A 15 kg battery, 280 mm long and 128 mm high, stands on a flat tray in an off-road vehicle. Two identical holders must keep it from lifting and from sliding lengthways; pillars already stop it from sliding sideways. Each holder spans the 280 mm length.

Take the battery's middle on the tray's surface as datum. M5 screws come up through the tray at 156 mm to either side. Nobody can hold a nut there once the battery is in. A 25 mm wide rubber tape, 3 mm thick, goes between holder and battery and should be squeezed to 2 mm. On one side a fuse begins 171 mm from the middle. Design for a 3 g upward jolt. We need 100 a year.

One bent strip can do this: two feet, two uprights and a top. I use 5052-H32 aluminium, which folds well, 25 mm wide to match the tape and 2 mm thick.

A 3 g jolt is 441 N, or 110 N at each of four feet. The upright's middle line stands 14.5 mm from the screw, so the foot bends at its screw hole with 110 × 14.5 / 12.4 mm³ = 129 MPa, below this alloy's yield.

Inside, the strip is 281 mm long and 130 mm high. That gives 0.5 mm of play at each end, where the uprights stop the battery from sliding, and the 2 mm for the squeezed tape. The feet end at 165.5 mm, 5.5 mm short of the fuse.

Each foot has a 6.4 mm hole for a clinched M5 nut, so the screws go in from below with one hand. The feet are bent first, then the top corners.

The part in OpenSCAD (millimetres):

```openscad
// Battery hoop.

$fn = 96;
eps = 0.01;

SIDES = [1, -1];
CLINCH_HOLE = 6.4;
BATTERY = [230, 280, 128];
HOOP_W = 25;
HOOP_T = 2;
HOOP_FOOT = 24;
HOOP_PAD = 2;
HOOP_SCREW = BATTERY[1] / 2 + 16;

HOOP_HALF = (BATTERY[1] + HOOP_T) / 2 + 0.5;
HOOP_TOP = BATTERY[2] + HOOP_PAD + HOOP_T / 2;
HOOP_LINE = [
    [-HOOP_HALF - HOOP_FOOT, HOOP_T / 2],
    [-HOOP_HALF, HOOP_T / 2],
    [-HOOP_HALF, HOOP_TOP],
    [HOOP_HALF, HOOP_TOP],
    [HOOP_HALF, HOOP_T / 2],
    [HOOP_HALF + HOOP_FOOT, HOOP_T / 2]
];

function unit(v) = v / norm(v);
function left(v) = [-v.y, v.x];
function reverse(list) = [for (i = [len(list) - 1 : -1 : 0]) list[i]];

// The arc round corner p between the directions a and b, shifted to the left by d.
function bend(p, a, b, r, d) =
    let (
        sweep = atan2(cross(a, b), a * b),
        turn = sign(sweep),
        centre = p + (b - a) * r / abs(cross(a, b)),
        start = atan2(a.y, a.x) - turn * 90,
        steps = ceil($fn * abs(sweep) / 360)
    )
    [for (k = [0 : steps])
        let (angle = start + sweep * k / steps)
        centre + (r - turn * d) * [cos(angle), sin(angle)]];

// One skin of the sheet: the middle line with bends of radius r, shifted to the left by d.
function skin(points, r, d) =
    let (
        last = len(points) - 1,
        ways = [for (i = [0 : last - 1]) unit(points[i + 1] - points[i])]
    )
    concat(
        [points[0] + d * left(ways[0])],
        [for (i = [1 : last - 1])
            for (p = bend(points[i], ways[i - 1], ways[i], r, d)) p],
        [points[last] + d * left(ways[last - 1])]
    );

// The section of a bent sheet, from the corners of its middle line; radius is inside the bends.
module strip(points, thickness, radius) {
    r = radius + thickness / 2;
    polygon(concat(
        skin(points, r, thickness / 2),
        reverse(skin(points, r, -thickness / 2))
    ));
}

module drill(d, depth) {
    translate([0, 0, -depth - eps])
        cylinder(d = d, h = depth + 2 * eps);
}

difference() {
    rotate([90, 0, 0])
        linear_extrude(HOOP_W, center = true)
            strip(HOOP_LINE, HOOP_T, HOOP_T);
    for (s = SIDES)
        translate([s * HOOP_SCREW, 0, HOOP_T])
            drill(CLINCH_HOLE, HOOP_T);
}
```
